One track roller of a linear slide hangs under the carriage and must be locked and freed from above, with the slide in place. This part holds it.

From the roller's lower face upward it passes through the roller's 6 mm bore, 11 mm long, then a 3 mm spacer and a 3 mm plate floor. It screws into an M6 bush that fills the next 11 mm. Only a slim key can reach it, down through a 12 mm box spanner on the bush. Below the roller, whose inner ring is 11 mm in outside diameter, a belt passes 5.7 mm away. The roller carries about 75 N of payload, and the joint must clamp bush, floor, spacer and ring together. The yearly need is 400.

The head is below and the tool comes from above, so the drive has to be in the threaded tip. A 3 mm hexagon socket, 3.5 mm deep, fits inside the M6 thread but leaves only a thin wall. That calls for a strong steel: tempered 42CrMo4, turned, threaded, broached and blackened.

The shank measures 5.98 mm to fit the roller's bore closely. It is 28 mm long, so the tip ends level with the top of the bush, where the key finds it. The last 13 mm are threaded, 2 mm more than the bush needs, and the roller sits on plain shank.

The head is 10.5 mm in diameter and bears on the roller's inner ring without reaching past it. At 3 mm high it clears the belt by 2.7 mm. A drilled hole below the socket gives the broach's chips somewhere to go.

The part in FreeCAD (millimetres):

```python
"""Roller stud. Its head lies under the middle roller, below z = 0. It is locked and freed from above, by a hex key that passes through the box spanner."""

import math
import FreeCAD as App
import Part
from FreeCAD import Vector

ROLLER_BORE = 6
STUD_D = ROLLER_BORE - 0.02
STUD_L = 28
STUD_HEAD_D, STUD_HEAD_H, STUD_TIP = 10.5, 3, 0.6
SOCKET, SOCKET_H, SOCKET_DRILL, SOCKET_DRILL_H, SOCKET_MOUTH = 3.05, 3.5, 3, 4.5, 3.8  # in the stud's tip, for a 3 mm hex key (ISO 2936)
EDGE = 0.4  # broken edges and lead-ins


def turned(outline):
    """A solid of revolution about Z, from (radius, z) corners."""
    points = [Vector(x, 0, z) for x, z in outline]
    face = Part.Face(Part.makePolygon(points + points[:1]))
    return face.revolve(Vector(0, 0, 0), Vector(0, 0, 1), 360)


def drill_point(d):
    return d / 2 / math.tan(math.radians(59))


r, head = STUD_D / 2, STUD_HEAD_D / 2
stud = turned([(0, -STUD_HEAD_H), (head, -STUD_HEAD_H), (head, -EDGE), (head - EDGE, 0), (r, 0), (r, STUD_L - STUD_TIP), (r - STUD_TIP, STUD_L),
               (SOCKET_MOUTH / 2, STUD_L), (SOCKET_DRILL / 2, STUD_L - (SOCKET_MOUTH - SOCKET_DRILL) / 2), (SOCKET_DRILL / 2, STUD_L - SOCKET_DRILL_H),
               (0, STUD_L - SOCKET_DRILL_H - drill_point(SOCKET_DRILL))])

corner = SOCKET / 2 / math.cos(math.radians(30))
hexagon = [Vector(corner * math.cos(math.radians(60 * i)), corner * math.sin(math.radians(60 * i)), STUD_L) for i in range(6)]
socket = Part.Face(Part.makePolygon(hexagon + hexagon[:1])).extrude(Vector(0, 0, -SOCKET_H))
stud = stud.cut(socket)

result = stud
Part.show(result)
```
